Design the nut that draws a drive screw's taper into its rotor hub and clamps two bearing inner rings in the same pull. Datum: the rings' rear face.

- Screw thread: M16 x 1.5, from 13 mm behind the datum to 7 mm ahead.
- Ring bore 35 mm. The hub inside it ends 1.2 mm ahead of the datum and has a 26 mm recess.
- A loose washer, 35 x 45 x 1 mm, lies on the rings and must be held central.
- Pull: 30 kN at 80 N m, so that an opening thrust of 17.8 kN cannot loosen the taper.
- A plate fitted afterwards has a 48 mm recess down to 7 mm behind the datum and a 37 mm bore beyond. A brake face lies 14 mm behind the datum.
- Turns at up to 4,800 rpm. 1,200 a year.

Thirty kilonewtons on an M16 thread in so short a space asks for strong steel and every thread I can reach. I turn the nut from 42CrMo4 and mill its hexagon.

The flange is 44 mm across and 5 mm thick, inside the 48 mm recess. It presses on the washer at about 54 MPa. So wide a flange also takes most of the torque. I reckon with a friction of 0.12, for thread lock in the thread and oil under the flange. The thread's slope counts for 0.24 mm, and friction acts at 8.7 mm in the thread and 19.8 mm under the flange: 30 kN x (0.24 + 0.12 x 8.7 + 0.12 x 19.8) mm = 110 N m. The 80 N m asked for gives only 22 kN, too little above the 17.8 kN thrust for the scatter of friction. So the nut misses its pull at that torque, and the torque must be raised to 110 N m. A step of 34.8 mm centres the washer and stops short of the hub, so all the pull goes into the rings.

A 24 mm nose reaches 4 mm ahead of the datum, into the hub's recess. It brings the thread to 16 mm without taking length at the back. Thread shear is then 30,000 / (π x 16 x 16 / 2) = 75 MPa.

The hexagon is 30 mm across flats, with rounded corners that pass the 37 mm bore. It ends 12 mm behind the rings, 2 mm short of the brake.

The part in CadQuery (millimetres):

```python
"""Screw lock nut. z = 0 is the bearings' rear face. Its flange carries the pull; a step centres the washer."""

import math

import cadquery as cq

EDGE = 0.5  # edge break and lead-in
THRUST_BEARING = (35, 72, 17)
WASHER_T = 1
LOCK_FLANGE_D, LOCK_FLANGE_T, LOCK_AF, LOCK_HEX_L, LOCK_NOSE_D, LOCK_NOSE_L = 44, 5, 30, 6, 24, 4  # tightened to 110 N m, for 30 kN
LOCK_THREAD = 16


def half_section(*points):
    """Half the section of a turned piece, from (diameter, z) corners."""
    return cq.Workplane("XZ").polyline([(d / 2, z) for d, z in points]).close()


def hexagon(z, across):
    r = across / 2 / math.cos(math.pi / 6)
    corners = [(r * math.cos(math.radians(a)), r * math.sin(math.radians(a))) for a in range(30, 390, 60)]
    return cq.Workplane("XY", origin=(0, 0, z)).polyline(corners).close()


LOCK_FLANGE_AT = -WASHER_T - LOCK_FLANGE_T

step = THRUST_BEARING[0] - 0.2
body = half_section((0, LOCK_FLANGE_AT), (LOCK_FLANGE_D, LOCK_FLANGE_AT), (LOCK_FLANGE_D, -WASHER_T), (step, -WASHER_T), (step, 0.3), (LOCK_NOSE_D, 0.3),
                    (LOCK_NOSE_D, LOCK_NOSE_L - EDGE), (LOCK_NOSE_D - 2 * EDGE, LOCK_NOSE_L), (0, LOCK_NOSE_L)).revolve(360, (0, 0), (0, 1))
lock_hex = hexagon(LOCK_FLANGE_AT, LOCK_AF).extrude(-LOCK_HEX_L).edges("|Z").fillet(1.5)
lock_nut = body.union(lock_hex).faces(">Z").workplane(origin=(0, 0, 0)).hole(LOCK_THREAD)

result = lock_nut
```
